- Job: holds the torque arm of a cart's drive reducer, so that the reducer can't turn with the wheel.
- Datum: the vertical face of a 12 mm girder web, which is backed by a plate.
- The arm is held by a vertical M20 bolt, 232 mm out from that face, between two rubber buffers of 80 mm diameter. The upper buffer presses up against this part.
- The wheel's peak torque is 15 kN m, and the bolt is 650 mm from the axle. The force acts up or down, with the direction of travel.
- The bolt's nut must be reachable with a spanner after welding.
- 40 a year; indoors, painted.

The bolt sees 15 / 0.65 = 23 kN, and at 232 mm it bends the root with 5.4 kN m. A square tube of 120 x 120 x 12 has about 150 cm³, so the root carries 36 N/mm².

The lower wall is the tighter place, because the nut pulls on it between the tube's sides. Take a 120 mm strip less the hole, with 23 kN in the middle of the 108 mm between the sides' centres. The sides are no thicker than this wall, so they give at the corners and clamp it only in part. As a square frame of equal walls, its middle bends with 0.17 x 23 x 108 = 420 N m, which on 2.35 cm³ gives about 180 N/mm². S235 yields at 235, so the wall holds, but with little to spare. That is why the wall is 12 thick.

The tube is 292 long, so it runs 60 mm past the bolt and stays open. The nut goes in through that end and sits inside. The one 22 mm hole goes through the lower wall only. Sawn S235 hollow section needs just a square cut and a drilled hole before it is welded on.

The model, in CadQuery:

```python
"""Torque hanger. z runs out from the girder's face, which is z = 0; +x is up in the cart, so the hole at -x is in the lower wall."""

import cadquery as cq

WIDTH = 4000
PLATE = 12  # webs, ribs, cross members
RIB_TOP = 80
WEB_OUT = WIDTH / 2 - RIB_TOP
WEB_X = WEB_OUT - PLATE / 2
WHEEL_X = 1630
GIRDER_X = 2 * WHEEL_X - WEB_X  # inner wheel girder
BEARING_W = 46
SLEEVE_L = 90
REDUCER_X = GIRDER_X - BEARING_W / 2 - SLEEVE_L
REDUCER_L = 250
HANGER, HANGER_T, HANGER_OVER = 120, 12, 60
HANGER_X = REDUCER_X - REDUCER_L / 2
HANGER_L = GIRDER_X - PLATE / 2 - HANGER_X + HANGER_OVER
CLEAR = {3: 3.4, 4: 4.5, 5: 5.5, 6: 6.6, 8: 9, 10: 11, 12: 13.5, 14: 15.5, 16: 17.5, 20: 22}


def box_section(w, h, t, r, length):
    outer = cq.Workplane("XY").rect(w, h).extrude(length).edges("|Z").fillet(r)
    inner = cq.Workplane("XY").rect(w - 2 * t, h - 2 * t).extrude(length).edges("|Z").fillet(r - t)
    return outer.cut(inner)


hanger = box_section(HANGER, HANGER, HANGER_T, 2 * HANGER_T, HANGER_L)
hanger = (
    hanger.faces("<X")
    .workplane(origin=(-HANGER / 2, 0, HANGER_L - HANGER_OVER))
    .hole(CLEAR[20], HANGER_T)
)

result = hanger
```
